On each side of a pair of glasses, two small screws clamp the temple to the front from the inside. This part sits outside, holds their nuts and covers them.

- Datum: the middle of the joint, on the front's outer face. That face is flat, 4.8 mm high, and ends 6.5 mm behind the datum.
- Nuts: bought knurled brass inserts, M1.2, 1.5 mm long and 2 mm over the knurl, centred 3.6 mm ahead of and behind the datum. They are melted in flush with the face, so that they bear on the metal.
- The screws reach 1.9 mm past the face and must not show outside.
- The screw clamp passes through the inserts alone; this part only has to keep hold of them.
- It is seen and touched, so it needs smooth edges and a glossy pink colour.
- 40,000 a year.

Heat-set inserts call for a thermoplastic, and a glossy colour suits ABS. At 40,000 a year I injection mould it in pink, with no painting.

The block is 13 x 3.4 x 2.9 mm. Its length brings it flush with the end of the front, and its height stays inside the 4.8 mm metal. Two blind holes, 1.7 mm in diameter and 7.2 mm apart, are formed by pins in the mould. They are 0.3 mm smaller than the knurl, so the brass melts its way in, and 0.7 mm of plastic remains beside it.

The holes are 2.4 mm deep. That clears the screw ends by 0.5 mm, and leaves a 0.5 mm floor that hides them. The mould parts at the flat back, where the block meets the metal, so no seam shows. The sides have 1° of draft, and the outer edge is rounded by 0.9 mm for touch.

The part in FreeCAD (millimetres):

```python
"""Block."""

import math

import FreeCAD as App
import Part
from FreeCAD import Vector

BLOCK_L, BLOCK_W, BLOCK_T, BLOCK_CORNER, BLOCK_EDGE, DRAFT = 13, 3.4, 2.9, 1.4, 0.9, 1
INSERT_HOLE, INSERT_DEPTH = 1.7, 2.4  # the insert is melted in flush and bears on the endpiece, so no plastic is in the clamp
SCREW_SPACING = 7.2
SCREWS = [(way * SCREW_SPACING / 2, 0) for way in (-1, 1)]

Z = Vector(0, 0, 1)
inset = BLOCK_T * math.tan(math.radians(DRAFT))
x, y = BLOCK_L / 2, BLOCK_W / 2
corner_x, corner_y = x - BLOCK_CORNER, y - BLOCK_CORNER

# two drafted bars make a cross, and a quarter cone fills each corner
long_profile = Part.makePolygon([
    Vector(-corner_x, -y, 0),
    Vector(-corner_x, y, 0),
    Vector(-corner_x, y - inset, BLOCK_T),
    Vector(-corner_x, -y + inset, BLOCK_T),
    Vector(-corner_x, -y, 0),
])
cross_profile = Part.makePolygon([
    Vector(-x, -corner_y, 0),
    Vector(x, -corner_y, 0),
    Vector(x - inset, -corner_y, BLOCK_T),
    Vector(-x + inset, -corner_y, BLOCK_T),
    Vector(-x, -corner_y, 0),
])
long_bar = Part.Face(long_profile).extrude(Vector(2 * corner_x, 0, 0))
cross_bar = Part.Face(cross_profile).extrude(Vector(0, 2 * corner_y, 0))

quarter = Part.makeCone(BLOCK_CORNER, BLOCK_CORNER - inset, BLOCK_T, Vector(0, 0, 0), Z, 90)
corners = [
    quarter.rotated(Vector(0, 0, 0), Z, angle).translated(Vector(sx * corner_x, sy * corner_y, 0))
    for sx, sy, angle in [(1, 1, 0), (-1, 1, 90), (-1, -1, 180), (1, -1, 270)]
]

inserts = [Part.makeCylinder(INSERT_HOLE / 2, INSERT_DEPTH, Vector(px, py, 0)) for px, py in SCREWS]

block = long_bar.multiFuse([cross_bar] + corners).removeSplitter()
top_edges = [edge for edge in block.Edges if edge.BoundBox.ZMin > BLOCK_T - 0.01]
block = block.makeFillet(BLOCK_EDGE, top_edges).cut(inserts)

result = block
Part.show(result)
```
